- This flange closes a vacuum joint and carries a gas sensor on one side and its plug neck on the other.
- Datum: the sealing face; depths run toward the air side.
- Joint: CF40 to ASTM E2734, 70 mm across, 12.7 mm thick, six 6.7 mm holes on 58.7 mm, recess 48.3 mm, knife edge 41.9 mm, copper gasket.
- Feedthrough: a thin metal rim, 29 mm outside, its edge at 5.3 mm depth, to be welded vacuum-tight from the vacuum side.
- Detector foot: 38.8 mm across, 1.5 mm thick, underside at 4.5 mm, with four vented M2 × 4 screws on a 17.2 mm radius at 90°. It covers the feedthrough's weld.
- Neck: tube 44 mm outside, 40 mm inside, coaxial, welded on the air side.
- 1 bar across it; baked at 200 °C.
- 1,000 a year.

The part is a standard knife-edge flange with three steps inside it. I turn it from 304L, which welds to the neck and suits the bake, then mill and drill it.

A 39 mm well, 4.5 mm deep, takes the foot. It leaves a 1.2 mm land beside the knife's inner foot. Below it a 31 mm counterbore goes down to 5.3 mm, level with the rim's edge, so the weld lies 0.8 mm under the foot and cannot tilt it. The through bore is 29.1 mm.

The four M2 holes must not leak, so they are blind: 3.2 mm of thread in 4 mm drillings. Behind them 10.7 − 8.5 = 2.2 mm of steel remains. On the air side a socket 44.1 mm wide and 2 mm deep centres the neck for welding.

Two grooves, 1.5 mm wide and 1 mm deep, run outward from the recess between the bolt holes and let leak-test gas reach the gasket.

CAD program (FreeCAD, mm):

```python
"""Sensor flange."""

import FreeCAD as App
import Part
from FreeCAD import Vector
from math import radians, tan

CF_D, CF_T, CF_EDGE = 70, 12.7, 0.6
CF_BOLT_R, CF_BOLT_HOLE, CF_BOLTS = 58.7 / 2, 6.7, range(0, 360, 60)
CF_RECESS_D, CF_FLOOR = 48.3, 1.2
KNIFE_D, KNIFE_FOOT_D, KNIFE_TIP, KNIFE_SLOPE = 41.9, 41.4, 0.65, 20
KNIFE_ROOT = 0.75  # radius between the knife's flank and the recess wall
LEAK_W, LEAK_DEPTH = 1.5, 1
MARK_W = 0.8
SENSOR_MARK = 0.15
NECK_D = 44
NECK_SUNK = 2
WELL_D = 39
WELL_Z = -4.5
FOOT_SCREW_R = 17.2
SEAM_D, SEAM_Z = 31, -5.3  # the rim's weld lies sunk under the detector's foot
FOOT_TAP, FOOT_DRILL = 3.2, 4
RIM_D = 29
QUARTERS = (0, 90, 180, 270)


def around(shape, r, angles, z=0):
    """Copies of a shape on a circle, turned along with it."""
    copies = []
    for a in angles:
        turn = App.Rotation(Vector(0, 0, 1), a)
        place = App.Placement(turn.multVec(Vector(r, 0, z)), turn)
        copies.append(shape.transformed(place.toMatrix()))
    return copies


def shaft(d, z0, z1):
    return Part.makeCylinder(d / 2, abs(z1 - z0), Vector(0, 0, min(z0, z1)))


def tapped(d, pitch, thread, drilled):
    """A blind thread from z = 0 downward, with its core hole."""
    return shaft(d, 0, -thread).fuse(shaft(d - pitch, 0, -drilled))


def rims(part, d, *heights):
    """The round edges of one diameter at the given heights."""
    return [e for e in part.Edges if isinstance(e.Curve, Part.Circle)
            and abs(2 * e.Curve.Radius - d) < 1e-3
            and any(abs(e.Curve.Center.z - z) < 1e-3 for z in heights)]


KNIFE = [(KNIFE_FOOT_D / 2, -CF_FLOOR), (KNIFE_D / 2, -KNIFE_TIP),
         (CF_RECESS_D / 2, -KNIFE_TIP - (CF_RECESS_D - KNIFE_D) / 2 * tan(radians(KNIFE_SLOPE))), (CF_RECESS_D / 2, 0)]


def cf_flange(inside, socket_d, socket_z, mark):
    """A CF40 flange whose face lies on z = 0 and looks up."""
    flange = shaft(CF_D, -CF_T, 0)
    flange = flange.makeChamfer(CF_EDGE, rims(flange, CF_D, -CF_T, 0))

    points = [Vector(x, 0, z) for x, z in [(0, 0), (0, -CF_FLOOR), *KNIFE, (0, 0)]]
    recess = Part.Face(Part.makePolygon(points)).revolve(Vector(0, 0, 0), Vector(0, 0, 1), 360)
    recess = recess.makeFillet(KNIFE_ROOT, rims(recess, CF_RECESS_D, KNIFE[2][1]))
    flange = flange.cut(recess)
    if mark:
        z0, z1 = -CF_T / 2 - MARK_W / 2, -CF_T / 2 + MARK_W / 2
        flange = flange.cut(shaft(CF_D + 2 * mark, z0, z1).cut(shaft(CF_D - 2 * mark, z0, z1)))

    flange = flange.cut(shaft(inside, -CF_T, 0))
    flange = flange.cut(shaft(socket_d, -CF_T, socket_z))
    for hole in around(shaft(CF_BOLT_HOLE, -CF_T, 0), CF_BOLT_R, CF_BOLTS):
        flange = flange.cut(hole)

    # leak-check grooves
    length = CF_D / 2 - KNIFE_D / 2 - 1
    groove = Part.makeBox(length, LEAK_W, 2 * LEAK_DEPTH, Vector(-length / 2, -LEAK_W / 2, -LEAK_DEPTH))
    for leak in around(groove, CF_BOLT_R, (90, 270)):
        flange = flange.cut(leak)
    return flange


flange = cf_flange(RIM_D + 0.1, NECK_D + 0.1, NECK_SUNK - CF_T, SENSOR_MARK)
flange = flange.cut(shaft(WELL_D, WELL_Z, 0))
flange = flange.cut(shaft(SEAM_D, SEAM_Z, 0))
for screw in around(tapped(2, 0.4, FOOT_TAP, FOOT_DRILL), FOOT_SCREW_R, QUARTERS, WELL_Z):
    flange = flange.cut(screw)

result = flange.removeSplitter()
Part.show(result)
```
